Tall, thin walls in a tape library's cabinet bend when units are pushed home against them. Each of three walls per cabinet gets one stiffener.

- The wall is 1.2 mm thick. Measured from the module's underside, it has slots 1.4 mm wide at z = 50 to 63.4, 140 to 153.4, 220 to 233.4 and 350 to 363.4.
- Floor and roof, each 1.2 mm thick, have their inner faces at z = 1.2 and 397.6. Each has a slot 20.2 x 1.4 mm, centred 20 mm from the wall's inner face. The roof goes on last.
- In one of the three places the stiffener stands between two shelves only 1.78 mm apart.
- Behind the wall 3.6 mm are free.
- A hand pushes with 50 N at mid-height.
- It must go in without tools or fasteners.
- Needed: 6,000 a year. Dry room.

A gap of 1.78 mm between the shelves rules out any fold, so the stiffener is a flat strip on edge: galvanised steel, 1.21 mm thick and 40 mm deep. At 6,000 a year it is stamped from strip.

As a beam between floor and roof it sees 50 x 396 / 4 = 4,950 N mm. Its section modulus is 1.21 x 40² / 6 = 323 mm³, so the stress is 15 MPa, and it bends by about 0.05 mm.

Four hooks pass through the wall's slots and drop 5 mm behind it. Their gap of 1.5 mm takes the 1.2 mm wall with little play, and they reach 3 mm beyond it.

A tab 20 mm wide at each end stands in floor and roof, and ends flush with their outer faces. Once the roof is on, the rib can't rise, so the hooks can't come out and no fastener is needed.

CAD program (CadQuery, mm):

```python
"""Rib 9U. Stiffens a flat wall, into which it hooks at x = 0; its tabs stand in floor and roof.

The rib lies flat here: y is the brief's z, the height over the module's underside.
"""

import cadquery as cq

SEAM = 400
T = 1.21
H = SEAM - T
TAB = 20
RIB_W = 40
RIB_HOOK = 8
RIB_DROP = 5
RIB_HOOKS = (50, 140, 220, 350)

hook_w = T + 3
hook_h = RIB_HOOK + RIB_DROP
slot_w = 1.5

rib = (
    cq.Workplane("XY")
    .moveTo(RIB_W / 2, H / 2)
    .rect(RIB_W, H - 2 * T)
    .extrude(T)
    .moveTo(RIB_W / 2, H / 2)
    .rect(TAB, H)
    .extrude(T)
    .pushPoints([(-hook_w / 2, z + (RIB_HOOK - RIB_DROP) / 2) for z in RIB_HOOKS])
    .rect(hook_w, hook_h)
    .extrude(T)
    .pushPoints([(-slot_w / 2, z - RIB_DROP / 2) for z in RIB_HOOKS])
    .rect(slot_w, RIB_DROP)
    .cutBlind(T)
)

result = rib
```
